A robot is walked by a folding tiller, hinged between two cheeks under its steering plate. This is the right one, which also carries the latch. Datum: hinge axis, x rearward, z up.

- The hinge screw has a 10 mm shoulder. The tiller's foot needs 22.4 mm between the cheeks.
- The steering plate, z 47 to 67, has a tongue 22.4 wide that ends at x 101, where the plate widens.
- A stop pin with 10 mm ends sits at (31.2, 3.5). Leaning 200 N on the grip, 800 mm out, puts about 3 kN on each end.
- An index plunger M10 × 1 acts at (20.1, −9.1).
- A return spring hooks on an M8 bolt at (71, 55), 36 mm to the right of the tiller's middle, pulling up to 215 N.
- Nuts on the tiller sweep forward from upright, no nearer than 41 mm to the hinge.
- A 4 mm cable leaves sideways at x 24, z 30.
- 300 a year.

Everything here acts in or near one plane, so the part is a flat plate: 8 mm S235, laser cut, welded on and powder coated. At 8 mm the stop pin's end bears with 3,000 / (10 × 8) = 38 MPa, and the plunger and spring bolt each find 8 mm of thread.

The rear upper part lies against the tongue's side for welding. Below z 47 the plate steps back under the steering plate, to x 108, and so meets its underside too.

Round the hinge the front stays low, with its top at z 32. Its rounded corner is 35 mm from the axis, inside the 41 mm that the nuts sweep. Between x 14 and 36 the edge drops to z 24, and the cable passes over it.

The hinge hole is 10.1 mm and is drilled after welding, in line with the opposite plate, because weld shrinkage would otherwise tilt the screw.

The part in CadQuery (millimetres):

```python
"""Latch cheek. It lies on its outer face: x runs rearward from the steering axis and y up from the floor, so the hinge axis is at (-186, 168)."""

import cadquery as cq

HINGE_HOLE = 10.1
PLATE_Z = 215
HINGE_U, HINGE_Z, TILLER_LEAN, TILLER_DOWN = -186, 168, 5.7, 60
JAW_T = 8
STOP_PIN_D = 12
STOP_ARM = 27
STOP_PIN_END = 10
LATCH_ARM = 22
FOOT_BAR = 20
TILLER_ANCHOR = (-115, 223)


FOLDED = cq.Location((HINGE_U, 0, HINGE_Z), (0, 1, 0), -TILLER_LEAN - TILLER_DOWN)
TILLER_STOP = (FOLDED * cq.Location(((FOOT_BAR + STOP_PIN_D) / 2, 0, -STOP_ARM))).toTuple()[0]
LATCH_AT = (FOLDED * cq.Location((0, 0, -LATCH_ARM))).toTuple()[0]


def make_tiller_cheek():
    return (
        cq.Workplane("XY")
        .polyline([(-203, 142), (-106, 142), (-78, 170), (-78, PLATE_Z), (-87, PLATE_Z), (-87, 247), (-95, 255), (-150, 255), (-150, 192), (-172, 192), (-172, 200), (-203, 200)])
        .close()
        .extrude(JAW_T)
        .edges("|Z and <X")
        .fillet(3)
        .faces(">Z")
        .workplane(origin=(0, 0, 0))
        .pushPoints([(HINGE_U, HINGE_Z)])
        .hole(HINGE_HOLE)
        .pushPoints([(TILLER_STOP[0], TILLER_STOP[2])])
        .hole(STOP_PIN_END + 0.2)
        .pushPoints([TILLER_ANCHOR])
        .hole(8)
    )


cheek = (
    make_tiller_cheek()
    .faces(">Z")
    .workplane(origin=(0, 0, 0))
    .pushPoints([(LATCH_AT[0], LATCH_AT[2])])
    .hole(10)  # M10 x 1 for the index plunger
)

result = cheek
```
